A cap is wanted for the top of a column tube, 125 mm square with 5 mm corner radii and 3 mm walls, out of which a 100 mm square tube slides. It covers the gap and traps a felt ring, 107 mm square outside, 8.5 mm radius at the corners and 3 mm thick, that lies round the inner tube. Four M4 threads in the guides below form a 110.6 mm square about the tube's axis. A safety line also ends here: its M3 stud comes up 56.5 mm from the axis, in the middle of one side, and its 5.5 mm nut pulls down with up to 1.5 kN if a stage jams. Volume is 25 a year.

The line's pull sets the thickness. I use 6 mm plate of 6061-T6: under the nut the pressure is 1500 N / 17 mm² = 88 MPa, and the centre of the 3.4 mm hole is only 3 mm inside the tube's wall, which backs the cap up.

The outline is laser cut, 125 mm square with the tube's own corners, so nothing overhangs. The opening is 102 mm and clears the sliding tube by 1 mm a side.

A recess is then milled from below, 3 mm deep and 107.2 mm square, for the felt. It leaves a lip 2.6 mm wide that holds the ring down. The recess ends just at the nut's edge, so nearly all of the nut bears on the full 6 mm.

Four M4 countersinks keep the screw heads flush, and the upper outer edge has a 0.5 mm chamfer for the hand.

The model, in build123d:

```python
"""First collar."""

from functools import cache
from build123d import *

LEAD_IN = 0.5  # chamfer on the upper outer edge
SIDE = (150, 125, 100, 75, 50)
TUBE_R = 5
COLLAR_T, COLLAR_SCREW, WIPER_T, WIPER_W = 6, 5.3, 3, 3.5
RETURNS = {1: (1, 25), 2: (-1, 0), 3: (1, 0)}  # the wall's side in x, and y
RETURN_OUT = 6.5
CLEAR = {3: 3.4, 4: 4.5, 5: 5.5, 6: 6.6, 8: 9, 12: 13.5}
DRILL_POINT = 0.3  # height of a 118 degree point, in diameters
UP = Rot(0, 0, 0)
BOTH = (-1, 1)


def at(way, *points):
    return [Pos(*p) * way for p in points]


def bolt_square(size, z, way=UP, centre=(0, 0)):
    return [Pos(centre[0] + a * size[0] / 2, centre[1] + b * size[1] / 2, z) * way for a in BOTH for b in BOTH]


def bore_out(places, *steps):
    """Holes that go in along -z of each place; steps are (diameter, depth) from the mouth inward."""
    rim = [(0, 0, 0), *((d / 2, 0, -depth) for d, depth in steps), *([(0, 0, -steps[-1][1])] if steps[-1][0] else [])]
    tool = Solid.revolve(Face(Wire.make_polygon(rim)), 360, Axis.Z)
    with Locations(*places):
        add(tool, mode=Mode.SUBTRACT)


def drill(places, d, depth, blind=False):
    bore_out(places, (d, 0), (d, depth), *[(0, depth + DRILL_POINT * d)] * blind)


def countersink(places, d, depth, below=0):
    """For ISO 10642 heads, flush or so far below the face."""
    mouth = 2.24 * d + 2 * below
    bore_out(places, (mouth, 0), (CLEAR[d], (mouth - CLEAR[d]) / 2), (CLEAR[d], depth))


def block(x, y, z, r=0, mode=Mode.ADD):
    """A block between these limits, its upright edges rounded."""
    with BuildSketch(Plane.XY.offset(z[0])) as plan:
        with Locations((sum(x) / 2, sum(y) / 2)):
            RectangleRounded(x[1] - x[0], y[1] - y[0], r) if r else Rectangle(x[1] - x[0], y[1] - y[0])
    extrude(plan.sketch, z[1] - z[0], mode=mode)


def square(side, z, r=0, mode=Mode.ADD):
    block((-side / 2, side / 2), (-side / 2, side / 2), z, r, mode)


def top_edges(piece, end=-1):
    return piece.faces().filter_by(Plane.XY).sort_by(Axis.Z)[end].outer_wire().edges()


def return_point(k, inward=0):
    """Where the safety line's stud comes up beside tube k, or so much further in."""
    side, y = RETURNS[k]
    return side * (SIDE[k] / 2 + RETURN_OUT - inward), y


def collar_screws(k):
    return bolt_square([SIDE[k + 1] + 2 * COLLAR_SCREW] * 2, COLLAR_T)


def collar(k):
    """Caps the gap above tube k and traps its wiper."""
    with BuildPart() as ring:
        square(SIDE[k], (0, COLLAR_T), TUBE_R)
        square(SIDE[k + 1] + 2, (0, COLLAR_T), TUBE_R + 1, Mode.SUBTRACT)
        chamfer(top_edges(ring), LEAD_IN)
        square(SIDE[k + 1] + 2 * WIPER_W + 0.2, (0, WIPER_T), TUBE_R + WIPER_W + 0.1, Mode.SUBTRACT)
        countersink(collar_screws(k), 4, COLLAR_T)
        if k + 1 in RETURNS:
            drill(at(UP, (*return_point(k + 1), COLLAR_T)), CLEAR[3], COLLAR_T)
    return ring.part


@cache
def make_first_collar():
    return collar(1)


result = make_first_collar()
```
